A brittle ferrite block, 162 mm long, 101 mm high, 24 mm thick and 2 kg, is bonded to the leg of a steel yoke. Design a guard that shields its edges and catches it if the bond fails. It must not short-circuit the magnet.

Datum: the centre of the block's free face. A pump's wall, 175 mm long, passes 2 mm in front of that face when the assembly is lowered on, and must not strike the ferrite. The yoke's leg begins 24 mm behind the face, and 23 mm behind it above the block. Its end faces are 175 mm apart before painting. Each has an M3 thread 30.5 mm behind the datum and 42.5 mm above it. Spacers 6 mm thick fill the block's ends. Below the block there is 2.5 mm of room.

It works in room air, at up to 120 °C. There are two per pump, so 600 a year.

The guard is a band of 1 mm sheet, 23 mm wide, round the block's edges. It is 304L, which does not carry the flux from pole to pole. Its front edge stands 0.5 mm before the ferrite and leaves the pump's wall 1.5 mm.

The guard alone does not keep that wall off the ferrite. The wall passes 0.2 mm inside the band's ends, so it meets steel only at the returns underneath. If the assembly leans by more than about 0.3° (0.5 mm in 92 mm), the pump's top edge can strike the ferrite above them before the wall touches steel. The spacers' designer is therefore asked to make them 24.5 mm wide instead of 22, to reach from the yoke's leg to the band's front edge. They then stand 0.5 mm before the ferrite at both ends, over 99 mm of its height, and a leaning wall meets aluminium first. The band fits over them as it is. Lower the assembly level from end to end, so that both ends of the wall are held.

Until the wider spacers are fitted, lower it with a 0.5 mm plastic sheet against each side of the pump, reaching above the top edge, and draw the sheets out endways.

The band runs over the top and down both ends, then turns in underneath. Each return reaches 4.8 mm under the ferrite. If the bond fails, each bears 10 N, at most 10 × 11.5 × 6 / (23 × 1²) = 30 MPa.

Inside it is 175.4 mm long, to pass over the painted yoke, and 102 mm high. An ear at each end laps the yoke's end face and has a 3.4 mm hole for the screw. Notches beside the bends let the ears stay flat while the band is folded. Laser and press brake need no special tool.

The model, in build123d:

```python
"""Magnet cover. A band round the magnet's edges, with an ear over each end of the yoke's leg.

The origin lies on the band's front edge, 0.5 mm before the centre of the block's free face; +Y points to the yoke's leg, +Z up.
COVER_Y and COVER_SCREW_Y count from the pump's middle; YOKE_BOTTOM, MAGNET_Z and COVER_SCREW_Z from its inlet's axis.
"""

from build123d import *

LENGTH = 175
MAGNET_GAP = 41
YOKE_BOTTOM = 24.5
COVER_T, COVER_W, COVER_H, COVER_EAR, COVER_EAR_R = 1, 23, 102, 35, 5
COVER_L = LENGTH + 0.4  # inside, to pass over the painted yoke
COVER_Y = MAGNET_GAP / 2 - 0.5  # the covers' front edges stand before the ferrite, toward the pump's wall
COVER_RELIEF = 1.5  # notches beside the bends
COVER_RETURN = 12
COVER_SCREW_Y = 51
COVER_SCREW_Z = 119
MAGNET_Z = YOKE_BOTTOM + COVER_T + COVER_H / 2
SCREW_HOLE = 3.4
COVER_X, COVER_Z = (COVER_L + COVER_T) / 2, (COVER_H + COVER_T) / 2
COVER_FOLD = ([(COVER_RETURN - COVER_X, -COVER_Z), (-COVER_X, -COVER_Z), (-COVER_X, COVER_Z),
               (COVER_X, COVER_Z), (COVER_X, -COVER_Z), (COVER_X - COVER_RETURN, -COVER_Z)], COVER_T, COVER_T)


def folded(plane, fold, width):
    """A strip with square bends, along a middle line in that plane."""
    line, t, r = fold
    points = [Vector(point) for point in line]
    with BuildPart() as sheet:
        with BuildSketch(plane):
            with BuildLine():
                here = points[0]
                for corner, after in zip(points[1:], points[2:]):
                    leg = Line(here, corner + (here - corner).normalized() * (r + t / 2))
                    here = corner + (after - corner).normalized() * (r + t / 2)
                    TangentArc(leg @ 1, here, tangent=leg % 1)
                Line(here, points[-1])
            trace(line_width=t)
        extrude(amount=width / 2, both=True)
    return sheet.part


ears = Plane.YZ.offset(COVER_L / 2), Plane.YZ.offset(-COVER_L / 2 - COVER_T)
with BuildPart() as cover:
    add(folded(Plane.XZ.offset(-COVER_W / 2), COVER_FOLD, COVER_W))
    with BuildSketch(*ears) as ear:
        with Locations((COVER_W, 0)):
            Rectangle(COVER_EAR - COVER_W, COVER_H, align=(Align.MIN, Align.CENTER))
            with GridLocations(0, COVER_H, 1, 2):
                Rectangle(2 * COVER_RELIEF, 2 * COVER_RELIEF, mode=Mode.SUBTRACT)
        fillet(ear.vertices().group_by(Axis.X)[-1].sort_by(Axis.Y)[-1], COVER_EAR_R)
        with Locations((COVER_SCREW_Y - COVER_Y, COVER_SCREW_Z - MAGNET_Z)):
            Circle(SCREW_HOLE / 2, mode=Mode.SUBTRACT)
    extrude(amount=COVER_T)

result = cover.part
```
